Turning a key by 90 degrees must draw a cabinet door shut against its foam seal and hold it. Design the cam that does this, on the inner end of the lock's spindle. Distances are from the lock's axis, seen from the front.

- The spindle ends in an 8 mm square. The cam's front face sits there, level with the back of the body's flange when the door is shut.
- The flange's edge is upright, 29.5 mm to the left, the cabinet's side wall 54.3 mm.
- The cam points down when unlocked and must then clear the flange. It turns clockwise to point left.
- Stops on the lock body meet the cam's edges 8 mm either side of the axis. Round the axis they leave a radius of 8.3 mm.
- Before locking, the door stands 2 mm proud on its uncompressed foam.
- Each lock then holds 48 N.
- 2,000 a year.

The foam holds the door 2 mm out, so a flat cam would strike the flange's edge. This one has a wing on its leading side that is bent back by 12 degrees over 14 mm. Its tip lies 14 x sin 12° = 2.9 mm behind the cam's face, slips in behind the flange and draws the door home.

The arm reaches 42 mm from the axis, which puts 12.5 mm behind the flange. Turned down, the wing extends 25 mm to the left and clears the flange's edge by 4.5 mm.

The arm is 16 mm wide, to meet the stops, with a round hub of 8 mm radius that turns inside them.

I laser-cut the cam from S355, fold the wing and zinc-plate it. The weakest section is beside the hole, where 7.8 mm of width is left. At 3 mm thick it sees 48 x 38 / (7.8 x 3² / 6) = 156 MPa.

The part in CadQuery (millimetres):

```python
"""Lock cam. The wing leads the cam in behind the body's flange."""

import math
import cadquery as cq

SPINDLE_SQUARE = 8
CAM_T, CAM_W, CAM_REACH, CAM_WING, CAM_RAMP, CAM_RAMP_ANGLE = 3, 16, 42, 14, 14, 12

ramp, root = math.radians(CAM_RAMP_ANGLE), CAM_W / 2 + CAM_T

arm = (
    cq.Workplane("XY")
    .rect(SPINDLE_SQUARE + 0.2, SPINDLE_SQUARE + 0.2)
    .moveTo(0, CAM_W / 2)
    .lineTo(-CAM_REACH, CAM_W / 2)
    .lineTo(-CAM_REACH, -CAM_W / 2)
    .lineTo(0, -CAM_W / 2)
    .threePointArc((CAM_W / 2, 0), (0, CAM_W / 2))
    .close()
    .extrude(-CAM_T)
    .edges("|Z").edges("<X").edges("<Y")
    .fillet(4)
)

# The wing is bent with an inner radius of one thickness.
setback = 1.5 * CAM_T * math.tan(ramp / 2)
bend = root - setback


def on_ramp(radius, along):
    """A point of the ramp's section, by its radius from the bend's centre and its way along the ramp."""
    return (
        bend + radius * math.sin(ramp) + along * math.cos(ramp),
        -2 * CAM_T + radius * math.cos(ramp) - along * math.sin(ramp),
    )


wing = (
    cq.Workplane("YZ", origin=(-CAM_REACH, 0, 0))
    .moveTo(0, 0)
    .lineTo(bend, 0)
    .tangentArcPoint(on_ramp(2 * CAM_T, 0), relative=False)
    .lineTo(*on_ramp(2 * CAM_T, CAM_RAMP - setback))
    .lineTo(*on_ramp(CAM_T, CAM_RAMP - setback))
    .lineTo(*on_ramp(CAM_T, 0))
    .tangentArcPoint((bend, -CAM_T), relative=False)
    .lineTo(0, -CAM_T)
    .close()
    .extrude(CAM_WING)
)

result = arm.union(wing)
```
